Four upright posts carry a conveyor's side guides, and each needs a base on the outer face of the side rail. The post is a ground bar, 11.95 mm across, which stands upright with its axis 14 mm from the rail. The operator must be able to free and clamp it with one key. The rail offers a horizontal 8 mm T-slot that takes M5 nuts. A hand pushing on the guide's end puts up to 73 N on one post, square to the rail and as high as 73 mm above the slot. The yearly need is 800.

The push tries to peel the base off the rail. With a base 16 mm tall, the lower edge is 8 mm below the screws, so they carry 73 × (73 + 8) / 8 = 740 N, or 370 N each for two M5 screws. That is light work, so the base can stay small.

It is milled from 6061 as a 6 mm flange, 48 mm long, with a 20 mm wide column. The flange screws sit 17 mm either side, where a key passes the column. The 12 mm bore is reamed 14 mm above the flange's seat.

A 1.5 mm slit runs from the bore to the column's free end, 31 mm up. One M5 screw across it closes the bore: a clear hole in one half, a thread in the other, so no loose nut. Anodising is masked where the fit matters.

CAD program (build123d, mm):

```python
"""Post base."""

import math
from typing import NamedTuple
from build123d import *

X, Y, Z = Vector(1, 0, 0), Vector(0, 1, 0), Vector(0, 0, 1)
SIDES = (-1, 1)
ON_FLOOR = (Align.CENTER, Align.CENTER, Align.MIN)


class Bore(NamedTuple):
    """A hole from the face at `at`. Its depth is that of the full diameter."""
    at: tuple
    way: Vector
    d: float
    depth: float
    flat: bool = False  # flat floor in place of the drill's point
    fit: bool = False  # H7, reamed or bored
    mouth: float = 0  # diameter of the countersink or lead-in
    thread: tuple = ()  # major diameter, pitch, depth; as deep as the hole if it runs through
    cone: float = 45  # angle of the mouth to the axis


M5 = (5, 0.8)
CLEAR = {3: 3.4, 4: 4.5, 5: 5.5, 6: 6.6, 8: 9}


def tapped(at, way, thread, depth, drilled=None, flat=False):
    d, pitch = thread
    return Bore(at, way, round(d - pitch + 0.01, 1), drilled or depth + 3 * pitch, flat, thread=(d, pitch, depth))


def tapped_through(at, way, thread, thickness):
    return tapped(at, way, thread, thickness, thickness)


def reamed(at, way, d, depth, lead=0.3):
    return Bore(at, way, d, depth, True, True, d + 2 * lead if lead else 0)


class Stand(NamedTuple):
    """A slit shaft support: flange along y on z = 0, bore along x."""
    bore: float
    thick: float
    flange: float
    column: float
    centre: float
    top: float
    screw: int
    screw_y: float
    pinches: tuple  # heights of the screws across the slit


STAND_FOOT = 6
SLIT = 1.5
POST_BASE = Stand(12, 16, 48, 20, 14, 31, 5, 17, (25,))


def stand_holes(s):
    return [reamed((s.thick / 2, 0, s.centre), -X, s.bore, s.thick + 1),
            *(Bore((0, i * s.screw_y, 0), Z, CLEAR[s.screw], STAND_FOOT + 1) for i in SIDES),
            *(Bore((0, -s.column / 2, z), Y, CLEAR[5], s.column / 2, True) for z in s.pinches),
            *(tapped_through((0, SLIT / 2, z), Y, M5, (s.column - SLIT) / 2) for z in s.pinches)]


def aim(at, way, x=None):
    """A place at `at` whose z points along `way`."""
    return Location(Plane(origin=at, z_dir=way, x_dir=x or (Y if abs(way.X) > 0.9 else X)))


def outline(plane, points):
    with BuildSketch(plane) as sketch:
        with BuildLine():
            Polyline(*points, close=True)
        make_face()
    return sketch.sketch


def block(x0, x1, y0, y1, z0, z1, mode=Mode.ADD):
    with Locations(((x0 + x1) / 2, (y0 + y1) / 2, (z0 + z1) / 2)):
        Box(abs(x1 - x0), abs(y1 - y0), abs(z1 - z0), mode=mode)


def spin(points, at=Location(), mode=Mode.ADD):
    """Revolves (radius, height) points about the z axis of `at`."""
    plane = Plane(at)
    revolve(outline(Plane(at * Location(Plane.XZ)), points), Axis(plane.origin, plane.z_dir), mode=mode)


def drill(holes):
    for h in holes:
        r, wall = h.d / 2, []
        top = h.thread[0] / 2 if h.thread else r
        wall += [(h.mouth / 2, 0), (top, (h.mouth / 2 - top) / math.tan(math.radians(h.cone)))] if h.mouth else [(top, 0)]
        wall += [(top, h.thread[2]), (r, h.thread[2])] if h.thread else []
        tip = 0 if h.flat else r / math.tan(math.radians(59))
        floor = [(0, h.depth)] if h.thread and h.thread[2] == h.depth else [(r, h.depth), (0, h.depth + tip)]
        shape = dict.fromkeys((round(u, 6), round(v, 6)) for u, v in [(0, 0), *wall, *floor])
        spin([*shape], aim(h.at, h.way) * Rot(0, 0, 30), Mode.SUBTRACT)


s = POST_BASE

with BuildPart() as part:
    Box(s.thick, s.flange, STAND_FOOT, align=ON_FLOOR)
    Box(s.thick, s.column, s.top, align=ON_FLOOR)
    drill(stand_holes(s))
    block(-s.thick, s.thick, -SLIT / 2, SLIT / 2, s.centre, s.top, Mode.SUBTRACT)

result = part.part
```
